At the front of a boat's camera winch a 1.6 mm cable turns from level to steeply down over a grooved wheel, and this bracket carries that wheel; 150 are needed a year, for use in rain and spray. It is fixed to a flat upright wall by two 2.9 mm screws, 13 mm to each side of the centre line, and from the point midway between them the wall reaches 13 mm down and 15 mm up, the wheel (34 mm across, 9.4 wide) turns on an M3 bolt 28 mm ahead and 11 up, and a second M3 bolt 48 ahead and 18 up anchors a wire stay, each bolt with a 10 mm long sleeve. A roller 26 mm across stands 0.15 mm above the wall's top, its axis 6.5 mm behind the wall and 11 to port, and must turn freely; the cable pulls with up to 6.3 N, so the wheel sees 12.6 N at most.

Two cheeks, a back plate and ribs in one small piece suit PA12 powder printing: no mould, no supports, and no rust.

The cheeks stand 10 mm apart, the length of the sleeves, so that the bolts clamp cheek, sleeve and cheek solid while the wheel stays free. That leaves 0.3 mm beside the wheel, too little for a 1.6 mm cable to slip into. The cheeks are discs of 20 mm radius that cover nearly all of the wheel's flanks, with a small lobe for the stay's bolt.

At 2.5 mm thick they are stiff enough: 12.6 N at 28 mm gives less than 1 MPa near the wall. The back plate is 34 x 25 x 3 mm, wide enough for the screwdriver to pass outside the cheeks. Two flat ribs at its top brace the cheeks against a sideways pull.

Next to the wall the back plate, the ribs and the top edge stay 1 mm below the wall's top, and the edge starts to rise only 7 mm ahead of the wall. Level with the wall's top they would be too close: the roller overhangs the bracket by 6.5 mm and would have only 0.15 mm under it, and the 3.4 mm screw holes alone let the bracket sit 0.25 mm high, so that it could rub or jam the roller. Now there is 1.15 mm under the roller, and still 0.9 mm if the bracket sits that high.

The model, in CadQuery:

```python
"""Sheave fork. x runs aft, y to starboard and z up; the point midway between the two screws, on the wall, lies at (-268, 0, 240)."""

import cadquery as cq

SIDES = (-1, 1)  # port, starboard

CLEAR_M3 = 3.4
REEL_X = -160
NOSE_X = -108
HOUSING_TOP = 255
SHEAVE_AT = (-296, 251)
CHEEK_AT, CHEEK_R, CHEEK_T, FORK_GAP, KEEPER_AT = (-298.5, 253), 20, 2.5, 10, (-316, 258)
FORK_SCREWS = [(s * 13, 240) for s in SIDES]

nose, outer = REEL_X + NOSE_X, FORK_GAP / 2 + CHEEK_T
top = HOUSING_TOP - 1  # clear of the roller, even if the screws' play lets the fork sit high

fork = (
    cq.Workplane("XZ", origin=(0, outer, 0))
    .moveTo(*CHEEK_AT)
    .circle(CHEEK_R)
    .extrude(2 * outer)
    .moveTo(*KEEPER_AT)
    .circle(4)
    .extrude(2 * outer)
    .polyline([(-282, 243), (-274, 231), (nose, 229), (nose, top), (-275, top), (-281, 267), (-292, 269)])
    .close()
    .extrude(2 * outer)
)
fork = fork.cut(
    cq.Workplane("XY", origin=(-330, 0, 220)).box(54, FORK_GAP, 60, centered=(False, True, False))
)
fork = fork.union(
    cq.Workplane("XY", origin=(nose - 3, 0, 229)).box(3, 34, top - 229, centered=(False, True, False))
)
for s in SIDES:  # stiffening ribs
    fork = fork.union(
        cq.Workplane("XY", origin=(0, 0, top - 2))
        .polyline([(SHEAVE_AT[0] + 5, s * outer), (nose, s * outer), (nose, s * 17), (nose - 3, s * 17)])
        .close()
        .extrude(2)
    )
fork = fork.cut(
    cq.Workplane("XZ", origin=(0, outer, 0))
    .pushPoints([SHEAVE_AT, KEEPER_AT])
    .circle(3.2 / 2)
    .extrude(2 * outer)
)
fork = fork.cut(
    cq.Workplane("YZ", origin=(nose, 0, 0))
    .pushPoints(FORK_SCREWS)
    .circle(CLEAR_M3 / 2)
    .extrude(-3)
)

result = fork
```
